The first shaft in the robot's tool-turning gear takes 0.7 N m from a motor at up to 3,000 rpm. It stands upright; heights run from the top face of its lower bearing.

- Lower bearing: 8 × 22 × 7 mm, pressed on, free to slide in its housing.
- Driven gear: 45 teeth, module 1, 20°, from 20 to 28 mm, 31.5 mm from your axis.
- Upper bearing: 17 × 30 × 7 mm, from 48 to 55 mm; it alone locates the shaft lengthwise.
- Lip seal: for 17 mm, from 69.5 to 76.5 mm, with its lip at about 71.5. Grease below, motor above.
- Motor: plain 14 mm shaft, 30 mm long, from a face at 98 mm. A bought clamp collar, 17 mm bore and 12 mm high, fits between 82 and 94 mm.

The drive reverses with every pick. 100 a year.

A centre distance of 31.5 mm leaves 18 teeth for the pinion, small enough to cut from the shaft itself. It is 10 mm wide and overlaps the driven gear by 1 mm at each end. Its teeth work 2.5 times as often as the gear's, so they are induction-hardened; hence 42CrMo4. Above them a 14 mm neck, thinner than the teeth's roots, gives the hob its run-out.

A 20 mm collar under the upper bearing and a circlip over it hold the shaft lengthwise. The 8 mm journal is ground 0.005 mm over size for its press fit.

The top is a socket for the motor's shaft, 14 mm in diameter and 27 mm deep, with a 1.5 mm wall. A slit through both sides lets the clamp collar close it. The slit ends 76 mm up, above the seal's lip, and the socket's floor is solid, so no grease escapes.

The shaft is turned from both ends, then hobbed, hardened, bored and slit for the motor, and ground. The seal's track, from 70 to 73 mm, is induction-hardened as well as the teeth, to at least 45 HRC, or the lip would wear a groove in it. This is done about 0.8 mm deep and before the socket is bored: its 1.5 mm wall would harden right through and warp.

The part in FreeCAD (millimetres):

```python
"""Input shaft, upright along z. The lower bearing's top face, from which the brief's heights run, lies at z = 40."""

import math
import FreeCAD as App
import Part
from FreeCAD import Vector


def polar(radius, angle):
    return radius * math.cos(math.radians(angle)), radius * math.sin(math.radians(angle))


LEAD = 0.5  # lead-in chamfer
FLOAT = 0.1
INPUT_BEARING, TAIL_BEARING = (17, 30, 7), (8, 22, 7)  # 6903, 608
JOURNAL_GRIP = 0.005
INPUT_CLIP = (1, 3.8, 2.3, 1.7, 3.4, 16.2, 3.3)
SPLIT_Z = 40
MODULE = 1
PRESSURE_ANGLE = 20
BACKLASH = 0.04
PINION_TEETH = 18  # this pinion and its driven gear make 2.5:1; a second stage, 18 to 72 teeth, brings the whole to 10:1, in food-grade fluid grease
PINION_R = MODULE * (PINION_TEETH + 2) / 2
INPUT_PINION = (59, 69)
TAIL_SHOULDER = 11
REAR_MOTOR = (50, 70, 14)
LANTERN_SEAT = 88
CLAMP_Z = 128
MOTOR_CLAMP = (36, 12)
CLAMP_SLIT = 1
INPUT_TOP, INPUT_SOCKET, INPUT_SLIT, INPUT_NECK, INPUT_SHOULDER = CLAMP_Z + MOTOR_CLAMP[1] / 2, 27, 18, 14, 84
INPUT_R = INPUT_BEARING[0] / 2
TAIL_R = (TAIL_BEARING[0] + JOURNAL_GRIP) / 2
LANTERN_CLIP, TAIL_Z = LANTERN_SEAT + INPUT_BEARING[2], SPLIT_Z - TAIL_BEARING[2]
INPUT_GROOVE = (LANTERN_CLIP, LANTERN_CLIP + INPUT_CLIP[0] + FLOAT)
PINION_FOOT = [(0, TAIL_Z), (TAIL_R, TAIL_Z, LEAD), (TAIL_R, SPLIT_Z), (TAIL_SHOULDER / 2, SPLIT_Z)]
INPUT_PROFILE = [*PINION_FOOT, (TAIL_SHOULDER / 2, INPUT_PINION[1]),
                 (INPUT_NECK / 2, INPUT_PINION[1]), (INPUT_NECK / 2, INPUT_SHOULDER),  # run-out for the hob
                 (PINION_R, INPUT_SHOULDER), (PINION_R, LANTERN_SEAT), (INPUT_R, LANTERN_SEAT),
                 (INPUT_R, INPUT_GROOVE[0]), (INPUT_CLIP[5] / 2, INPUT_GROOVE[0]),
                 (INPUT_CLIP[5] / 2, INPUT_GROOVE[1]), (INPUT_R, INPUT_GROOVE[1]), (INPUT_R, INPUT_TOP, LEAD),
                 (REAR_MOTOR[2] / 2, INPUT_TOP, LEAD), (REAR_MOTOR[2] / 2, INPUT_TOP - INPUT_SOCKET), (0, INPUT_TOP - INPUT_SOCKET)]
PINION_PROFILE = [(0, INPUT_PINION[0]), (PINION_R, INPUT_PINION[0], LEAD), (PINION_R, INPUT_PINION[1]), (0, INPUT_PINION[1])]


def half_section(points):
    """Half of a turned piece's section, from (radius, z); a third number is a chamfer."""
    corners = [Vector(p[0], 0, p[1]) for p in points]
    outline = []
    for i, corner in enumerate(corners):
        if len(points[i]) == 3:
            for neighbour in (corners[i - 1], corners[(i + 1) % len(corners)]):
                outline.append(corner + (neighbour - corner).normalize() * points[i][2])
        else:
            outline.append(corner)
    return Part.Face(Part.makePolygon(outline + outline[:1]))


def turned(points):
    return half_section(points).revolve(Vector(0, 0, 0), Vector(0, 0, 1), 360)


def tooth_gaps(teeth, faces):
    """What the hob takes from a spur gear's blank; a tooth stands on +x."""
    def involute(radius):
        angle = math.acos(base / radius)
        return math.degrees(math.tan(angle) - angle)

    pitch = MODULE * teeth / 2
    base, root, tip = polar(pitch, PRESSURE_ANGLE)[0], pitch - 1.25 * MODULE, pitch + 1.1 * MODULE
    half = 90 / teeth + math.degrees(BACKLASH / 2 / pitch) - involute(pitch)
    flank = [Vector(*polar(radius, half + involute(radius)), faces[0]) for radius in (base, pitch, tip)]
    foot = Vector(*polar(root, half), faces[0])
    other_flank = [Vector(p.x, -p.y, p.z) for p in flank]
    other_foot = Vector(foot.x, -foot.y, foot.z)
    bottom = Part.makePolygon([other_flank[0], other_foot, Vector(root, 0, faces[0]), foot, flank[0]])
    top = Part.makePolygon([flank[-1], Vector(tip + MODULE, 0, faces[0]), other_flank[-1]])
    outline = Part.Wire([*bottom.Edges, Part.Arc(*flank).toShape(),
                         *top.Edges, Part.Arc(*reversed(other_flank)).toShape()])
    gap = Part.Face(outline).extrude(Vector(0, 0, faces[1] - faces[0]))
    return [gap.rotated(Vector(0, 0, 0), Vector(0, 0, 1), (180 + 360 * i) / teeth) for i in range(teeth)]


# the blank's seam lies in a tooth gap
pinion = turned(PINION_PROFILE).rotated(Vector(0, 0, 0), Vector(0, 0, 1), 180 / PINION_TEETH)
pinion = pinion.cut(tooth_gaps(PINION_TEETH, INPUT_PINION))

slit = Part.makeBox(3 * INPUT_R, CLAMP_SLIT, INPUT_SLIT,
                    Vector(-1.5 * INPUT_R, -CLAMP_SLIT / 2, INPUT_TOP - INPUT_SLIT))
shaft = turned(INPUT_PROFILE).cut(slit)

result = shaft.fuse(pinion).removeSplitter()
Part.show(result)
```
